- Holds a ceramic liner panel upright against the side wall inside a gas firebox.
- The panel is 25 mm thick and weighs up to 2 kg. It stands on its own foot, 1 mm off the steel wall. Datum: the wall's inner face and the panel's top edge.
- The wall runs on upward, flat, above the panel. It has a drawn 3.2 mm hole for a 4.2 mm tapping screw, 17 mm above the panel's top edge.
- The two side panels also keep a rear one from tipping forward. It weighs 3.55 kg and stands on its own foot behind their ends.
- The panel is brittle and its thickness varies a little. It must not be squeezed, and has to come out for service from inside the firebox.
- Wall at about 200 °C, with hot flue gas passing.
- Two per fireplace: 2,400 a year.

The panel carries its own weight, so the clip only has to stop it from tipping inward. A strip 40 mm wide, bent twice into a Z, does this: one leg goes up the wall, a shelf crosses the panel's top and the other leg hangs in front.

The front leg's inner face is 26.5 mm from the wall. The panel's face is at 26 mm, so there is 0.5 mm in front besides the 1 mm behind, and the ceramic is never clamped. The shelf sits 1 mm above the panel. The front leg overlaps the panel by 23 mm, far more than it can rise.

One screw through a 4.8 mm hole, 16 mm above the shelf's underside, holds the clip and can be reached from inside. Stainless 430 at 1.21 mm stands the flue gas without paint. It is laser cut and bent.

The model, in CadQuery:

```python
"""Liner clip.

x = 0 is the wall's inner face, with the panel on the -x side.
z = 0 is the shelf's underside, 1 mm above the panel's top edge.
"""

import cadquery as cq
from cadquery.selectors import NearestToPointSelector

SHEET = 1.21
CLEAR = 4.8
SCREW_EDGE = 8
LINER_T = 25
LINER_PLAY = 1
LINER_CLIP = (40, 24)

(width, leg), reach = LINER_CLIP, LINER_T + LINER_PLAY + 0.5

# holds a side panel upright, and the side panels hold the rear one
result = (
    cq.Workplane("XZ")
    .polyline([
        (-reach, -leg), (-reach, 0), (0, 0), (0, leg),
        (-SHEET, leg), (-SHEET, SHEET), (-reach - SHEET, SHEET), (-reach - SHEET, -leg),
    ])
    .close()
    .extrude(width / 2, both=True)
    # each corner is bent to an inside radius of the sheet's thickness
    .edges(NearestToPointSelector((-reach, 0, 0)) + NearestToPointSelector((-SHEET, 0, SHEET)))
    .fillet(SHEET)
    .edges(NearestToPointSelector((-reach - SHEET, 0, SHEET)) + NearestToPointSelector((0, 0, 0)))
    .fillet(2 * SHEET)
    .faces(">X")
    .workplane(origin=(0, 0, leg - SCREW_EDGE))
    .hole(CLEAR)
)
```
